Four AA cells power a small robot car, and learners change them often, with bare fingers. Design the open tray that holds them on the upper deck.

Take the middle of the tray's footprint on the deck as datum.
- Cells: IEC R6, up to 14.5 x 50.5 mm, side by side and alternately turned, wired in series.
- Contacts: at each cell's plus end a riveted eyelet, 2.4 mm in the shank, with a head 0.5 mm thick inside. At the minus end a conical spring, 8 mm long when free, 1.4 N/mm, held by a like eyelet. Links between cells run outside.
- Deck: 3 mm acrylic with two windows, 8.4 mm fore and aft by 4.4 mm across, centred 25 mm to the left and right. M3 screws can pass there, with washers and nuts below.
- Room: 31 mm fore and aft, 40 mm to each side.
- 10,000 a year.

The tray is moulded in polypropylene, which insulates and flexes without cracking as cells are pushed in and out.

The bays are 15.7 mm apart, with dividers about 1 mm thick, so the fattest cell drops in. Between the end walls there are 55.1 mm. The longest cell and the eyelet's head leave 4.1 mm for the spring, which then presses with (8 - 4.1) x 1.4 = 5.5 N.

Four springs push each end wall with 22 N, 7 mm above the floor. At 1.4 mm thick the wall sees 22 x 7.15 / 21 = 7.5 MPa at its foot, before the dividers help. The end walls rise to 16 mm to back the contacts. The side walls stop at 12 mm, with a 24 mm finger notch, and the dividers dip in the middle, so a cell can be gripped and lifted.

Both M3 holes are countersunk into the floor, so no head stands under a cell. Shallow recesses outside the end walls take the eyelets' outer heads. The whole is 58 x 64.4 mm.

Every other cell is turned round, so each bay's floor has a + at the end with the bare eyelet and a − at the spring. Without them a learner would have only the contacts to go by. A cell put in the wrong way still touches both contacts, and the other three then charge it, so that it can leak or burst. The marks show the right way, but don't stop a wrong one. They are 5 mm long, and sunk 0.3 mm so that the cells lie flat. Centred 16 mm from the tray's middle, they end at 18.5 mm, and the free springs reach in to 27.55 - 8 = 19.55 mm, so an empty bay shows both.

The model, in CadQuery:

```python
"""Battery tray. The cells lie along x, and the underside is on z = 0."""

import math

import cadquery as cq

SIDES = (1, -1)
CORNERS = [(1, 1), (1, -1), (-1, 1), (-1, -1)]  # front left, front right, rear left, rear right
DRAFT = 0.7  # degrees, on moulded walls
M3_HOLE = 3.2
CELL_D = 14.3
BAY_PITCH = 15.7
TRAY_L, TRAY_W, TRAY_H, TRAY_SIDE_H, TRAY_WALL, TRAY_FLOOR = 58, 64.4, 16, 12, 1.4, 2.2
TRAY_ROUND, TRAY_FLOOR_ROUND, TRAY_END_ROUND, TRAY_SLIT = 1.5, 4, 6, (1.5, 6)
TRAY_RECESS, TRAY_RECESS_D, TRAY_GROOVE = 0.4, 6.4, (1.6, 9)  # outside the end walls
LEAD_HOLES_AT, LEAD_HOLE_D, LEAD_HOLE_PITCH = (17.8, 8), 1.7, 2.9
TRAY_NOTCH, DIVIDER_T, DIVIDER_LOW = (24, 4), 0.9, 6
TRAY_HOLE_Y = 24.5
MARK_X, MARK_L, MARK_W, MARK_DEPTH = 16, 5, 1, 0.3  # polarity marks, where the free springs don't cover them
BAYS = [BAY_PITCH * (1.5 - k) for k in range(4)]
PLUS_WAYS = [1, -1, 1, -1]  # every other cell is turned round
CELL_Z = TRAY_FLOOR + CELL_D / 2
TRAY_OUTSIDE = TRAY_L / 2 - TRAY_RECESS
EYELET_D = 2.4


def tray_room():
    return (
        cq.Workplane("XY", origin=(0, 0, TRAY_SIDE_H))
        .workplane(invert=True)
        .rect(TRAY_L - 2 * TRAY_WALL, TRAY_W - 2.2)
        .extrude(TRAY_SIDE_H - TRAY_FLOOR, taper=DRAFT)
        .faces("<Z")
        .edges("|X")
        .fillet(TRAY_FLOOR_ROUND)
    )


def notch_through(width, depth, angle):
    """A notch along y, down from the top of the side walls."""
    top = width / 2
    bottom = top - depth / math.tan(math.radians(angle))
    return (
        cq.Workplane("XZ", origin=(0, 0, TRAY_SIDE_H))
        .polyline([(-top, 0), (-bottom, -depth), (bottom, -depth), (top, 0)])
        .close()
        .extrude(TRAY_W, both=True)
    )


def tray_notch():
    """A finger notch through both side walls."""
    return notch_through(*TRAY_NOTCH, 70)


def tray_slits():
    """Slits part the side walls from the end walls, whose top corners are round."""
    wide, deep = TRAY_SLIT
    slits = cq.Workplane("XY", origin=(0, 0, TRAY_SIDE_H - deep)).pushPoints(
        [(x * (TRAY_L / 2 - TRAY_WALL - wide / 2), y * TRAY_W / 2) for x, y in CORNERS]
    ).box(wide, 4 * TRAY_WALL, TRAY_H, centered=(True, True, False))
    end_wall = (
        cq.Workplane("YZ")
        .rect(TRAY_W, 2 * TRAY_H)
        .extrude(TRAY_WALL, both=True)
        .edges("|X")
        .fillet(TRAY_END_ROUND)
    )
    rounds = (
        cq.Workplane("YZ")
        .pushPoints([(y * TRAY_W / 2, TRAY_H) for y in SIDES])
        .rect(2 * TRAY_END_ROUND, 2 * TRAY_END_ROUND)
        .extrude(TRAY_WALL, both=True)
        .cut(end_wall)
    )
    for x in SIDES:
        slits = slits.union(rounds.translate((x * (TRAY_L - TRAY_WALL) / 2, 0, 0)))
    return slits


# the end walls stand higher
end_walls = (
    cq.Workplane("XY", origin=(0, 0, TRAY_SIDE_H))
    .rarray(TRAY_L - TRAY_WALL, 1, 2, 1)
    .rect(TRAY_WALL, TRAY_W)
    .extrude(TRAY_H - TRAY_SIDE_H, taper=DRAFT)
)

# dividers, low in the middle
dividers = (
    cq.Workplane("XY", origin=(0, 0, TRAY_FLOOR))
    .rarray(1, BAY_PITCH, 1, len(BAYS) - 1)
    .rect(TRAY_L - TRAY_WALL, DIVIDER_T + 0.2)
    .extrude(TRAY_SIDE_H - TRAY_FLOOR, taper=DRAFT)
    .cut(notch_through(TRAY_L - 16, TRAY_SIDE_H - DIVIDER_LOW, 45))
)

tray = (
    cq.Workplane("XY", origin=(0, 0, TRAY_SIDE_H))
    .workplane(invert=True)
    .rect(TRAY_L, TRAY_W)
    .extrude(TRAY_SIDE_H, taper=DRAFT)
    .faces("<Z")
    .edges("|X")
    .fillet(TRAY_ROUND)
    .cut(tray_room())
    .union(end_walls)
    .union(dividers)
    .cut(tray_notch())
    .cut(tray_slits())
)

screws = [(0, side * TRAY_HOLE_Y) for side in SIDES]
tray = (
    tray.copyWorkplane(cq.Workplane("XY", origin=(0, 0, TRAY_FLOOR)))
    .pushPoints(screws)
    .cskHole(M3_HOLE, 2 * 3.4, 90)  # for ISO 10642 M3
    .pushPoints(screws)
    .circle(3.4)
    .cutBlind(TRAY_H)  # the heads also clear the rounds beside the floor
    # a bar at both ends of each bay, crossed to a + at the plus end
    .pushPoints([(end * MARK_X, y) for y in BAYS for end in SIDES])
    .rect(MARK_L, MARK_W)
    .cutBlind(-MARK_DEPTH)
    .pushPoints([(way * MARK_X, y) for y, way in zip(BAYS, PLUS_WAYS)])
    .rect(MARK_W, MARK_L)
    .cutBlind(-MARK_DEPTH)
)

cells = [(y, CELL_Z) for y in BAYS]
lead_y, lead_z = LEAD_HOLES_AT
for end in SIDES:
    tray = (
        tray.copyWorkplane(cq.Workplane("YZ", origin=(end * TRAY_OUTSIDE, 0, 0)))
        .pushPoints(cells)
        .circle(TRAY_RECESS_D / 2)
        .pushPoints([(0, CELL_Z)])
        .rect(*TRAY_GROOVE)
        .cutBlind(end * TRAY_WALL)
        .copyWorkplane(cq.Workplane("YZ", origin=(end * TRAY_L / 2, 0, 0)))
        .pushPoints(cells)
        .circle(EYELET_D / 2)
        .pushPoints([(lead_y, lead_z + k * LEAD_HOLE_PITCH) for k in (-1, 0, 1)])
        .circle(LEAD_HOLE_D / 2)
        .cutBlind(-end * 2 * TRAY_WALL)
    )

result = tray
```
